A carriage runs along a welded steel box beam, 6 m long with 8 mm walls. This part is the seat for its upper guide rail and for the gear rack just below.

Heights are from the rail's axis.

- Rail: 23 mm wide, 3,540 mm long, M6 screws every 60 mm. They reach 12 mm into the seat.
- Rack: 3,540 mm long, its back edge at −43 mm and its tooth tips at −67 mm. M6 screws at −52 mm, every 125 mm, reach 13 mm deep.
- The pinion works from below. Both rail and rack must be straight and parallel without measuring each screw.
- The beam's upper edge is at +25 mm.
- Loads: 290 kg of carriage; 4.3 kN along the rack at peak.
- The shop's mills take 3 m; it can grind longer work.
- One per machine, 60 a year.

An 8 mm beam wall is neither flat enough for a rail nor thick enough for its screws. I weld on a bright S235 flat bar, 80 mm wide and 3,540 mm long, and finish it in place. The beam is too long to mill, so the seat is ground after welding, down to 15.5 mm. That leaves room for the 13 mm of screw.

The bar runs from +12.5 to −67.5 mm, so it backs the rail and the whole rack.

Straightness comes from two rows of reamed 8 mm holes for pins, seven in each row. One row stands just under the rail and the other just above the rack. The loads help here: the carriage's weight presses the rail down on its pins, and the pinion's separating force presses the rack up against its own. The fitter pushes both home and tightens. All holes are made from a jig after grinding, and the seat is greased, not painted.

The model, in CadQuery:

```python
"""Upper strip. Rack and upper rail are pushed against its two rows of pins; the lower rail is set from the carriage.

It lies along z with y up, and its seat faces -x. The origin is the bar's middle, 27.5 below the rail's axis.
"""

import cadquery as cq

BEAM = (200, 350, 8)  # deep, high, wall
BEAM_BOTTOM = 2420
BEAM_Z = BEAM_BOTTOM + BEAM[1] / 2
STRIP_T, UPPER_STRIP_W, LOWER_STRIP_W = 15.5, 80, 25  # the seats are ground on the welded beam, which is too long for the mill
DATUM_PIN, DATUM_PITCH = (8, 16, 4), 500  # diameter, length, stands proud
X_RAIL_LENGTH = 3540
X_RAIL_ZS = (BEAM_Z - 150, BEAM_Z + 150)
UPPER_STRIP_Z = X_RAIL_ZS[1] + LOWER_STRIP_W / 2 - UPPER_STRIP_W / 2
X_PITCH_LINE = 2680
RAIL = (23, 22)
RAIL_PITCH = 60
MODULE = 2
RACK = 24
RACK_HOLE_PITCH = 125
RACK_HOLE_Y = 13


def spaced(length, pitch):
    """Stations at that pitch, centred on a length."""
    count = int(length // pitch)
    return [(k - (count - 1) / 2) * pitch for k in range(count)]


DATUM_SPOTS = [(x, z) for x in spaced(X_RAIL_LENGTH, DATUM_PITCH) for z in (X_PITCH_LINE - MODULE + RACK + DATUM_PIN[0] / 2, X_RAIL_ZS[1] - (RAIL[0] + DATUM_PIN[0]) / 2)]

strip = (
    cq.Workplane("YZ", origin=(STRIP_T / 2, 0, 0))
    .rect(UPPER_STRIP_W, X_RAIL_LENGTH)
    .extrude(-STRIP_T)
    .pushPoints([(X_RAIL_ZS[1] - UPPER_STRIP_Z, x) for x in spaced(X_RAIL_LENGTH, RAIL_PITCH)])
    .hole(6)
    .pushPoints([(X_PITCH_LINE + RACK_HOLE_Y - UPPER_STRIP_Z, x) for x in spaced(X_RAIL_LENGTH, RACK_HOLE_PITCH)])
    .hole(6)
    .pushPoints([(z - UPPER_STRIP_Z, x) for x, z in DATUM_SPOTS])
    .hole(DATUM_PIN[0])
)

result = strip
```
